- Keeps fingers and loose cables out of a small gear that reads a vehicle's steering angle.
- Datum: steering axis, top of the steel plate that turns with the wheel; y points through the gear's centre.
- Gear: 66 mm over the teeth, centre at y 204, top at 28 mm. It meshes with a fixed ring whose teeth reach y 177.
- The plate offers flat metal from x −43 to 65, out to y 247.
- A neighbouring cover begins at x −51.
- Fixed lugs pass overhead, 39 mm above the plate, as the wheel steers.
- No load but a knock. It comes off to set the gear.
- 60 a year.

Three sides and a roof are wanted, with the fourth side open to the ring. That is one blank of 1.5 mm DC01, laser-cut, folded to a hood and powder coated.

The hood is 78 mm wide and ends at y 243, which leaves 4.5 mm round the gear's teeth. Its open edge is cut to a radius of 180 mm about the steering axis, which brings the side walls forward to y 176 and keeps the gap to the ring at 3 mm all along. A straight edge at y 182 would stop 5 mm short of the ring at the middle, but the ring curves away and would leave 9 mm at the side walls. A finger could pass there and reach the meshing teeth, about 20 mm further in; ISO 13857 asks for 80 mm behind a slot that wide. Even the 5 mm at the middle would be too much: it calls for 10 mm, and the gear's teeth lie 5 mm below the top of the roof. Behind a slot of up to 4 mm, 2 mm is enough. At 33 mm high the roof clears the gear by 3.5 mm and passes 6 mm under the lugs.

The neighbouring cover leaves no room for a 22 mm foot on the left, so the only foot is on the right. Two M4 screws, 30 mm apart, hold it and stop it from turning. The other walls simply reach down to the plate. With two screws out, the gear is open for adjustment.

CAD program (CadQuery, mm):

```python
"""Potentiometer guard."""

import cadquery as cq

HOOD_EAR = 22
POT_HOOD_W, POT_HOOD_H, POT_HOOD_Y, POT_HOOD_SCREWS = 78, 33, (169, 243), [(54, 196), (54, 226)]  # the sheet starts inside HOOD_EDGE_R, which trims it
HOOD_EDGE_R = 180  # about the steering axis, 3 mm outside the ring's teeth
GUARD_T = 1.5
CLEAR = {3: 3.4, 4: 4.5, 5: 5.5, 6: 6.6, 8: 9, 10: 11, 12: 13.5}  # ISO 273 clearance holes


def hood(width, high, span, screws):
    """Open toward the gear ring; an ear stands on z = 0 on the +x side, which has the screws."""
    t, (y0, y1) = GUARD_T, span
    a, back, under = width / 2 - 2 * t, y1 - 2 * t, high - t
    side, bend = width / 2, high - 2 * t  # outside of the side walls, height where the top bends start

    # top, side walls and ear: one folded section along y
    body = (
        cq.Workplane("XZ", origin=(0, back, 0))
        .moveTo(-side, 0)
        .lineTo(-side, bend)
        .tangentArcPoint((-a, high), relative=False)
        .lineTo(a, high)
        .tangentArcPoint((side, bend), relative=False)
        .lineTo(side, 2 * t)
        .tangentArcPoint((side + t, t), relative=False)
        .lineTo(side + HOOD_EAR, t)
        .lineTo(side + HOOD_EAR, 0)
        .lineTo(side + t, 0)
        .tangentArcPoint((side - t, 2 * t), relative=False)
        .lineTo(side - t, bend)
        .tangentArcPoint((a, under), relative=False)
        .lineTo(-a, under)
        .tangentArcPoint((-side + t, bend), relative=False)
        .lineTo(-side + t, 0)
        .close()
        .extrude(back - y0)
    )

    # back wall, folded down from the top and widened below the bend
    back_fold = (
        cq.Workplane("YZ")
        .moveTo(y1, 0)
        .lineTo(y1, bend)
        .tangentArcPoint((back, high), relative=False)
        .lineTo(back - t, high)
        .lineTo(back - t, under)
        .lineTo(back, under)
        .tangentArcPoint((y1 - t, bend), relative=False)
        .lineTo(y1 - t, 0)
        .close()
        .extrude(a, both=True)
    )
    back_wall = (
        cq.Workplane("XY")
        .box(2 * (a + t - 0.3), t, bend, centered=(True, False, False))
        .translate((0, y1 - t, 0))
    )
    body = body.union(back_fold).union(back_wall)

    body = body.cut(cq.Workplane("XY").pushPoints(screws).circle(CLEAR[4] / 2).extrude(t))
    # the open edge follows the ring, to keep fingers out
    return body.cut(cq.Workplane("XY").circle(HOOD_EDGE_R).extrude(high))


def make_potentiometer_guard():
    return hood(POT_HOOD_W, POT_HOOD_H, POT_HOOD_Y, POT_HOOD_SCREWS)


result = make_potentiometer_guard()
```
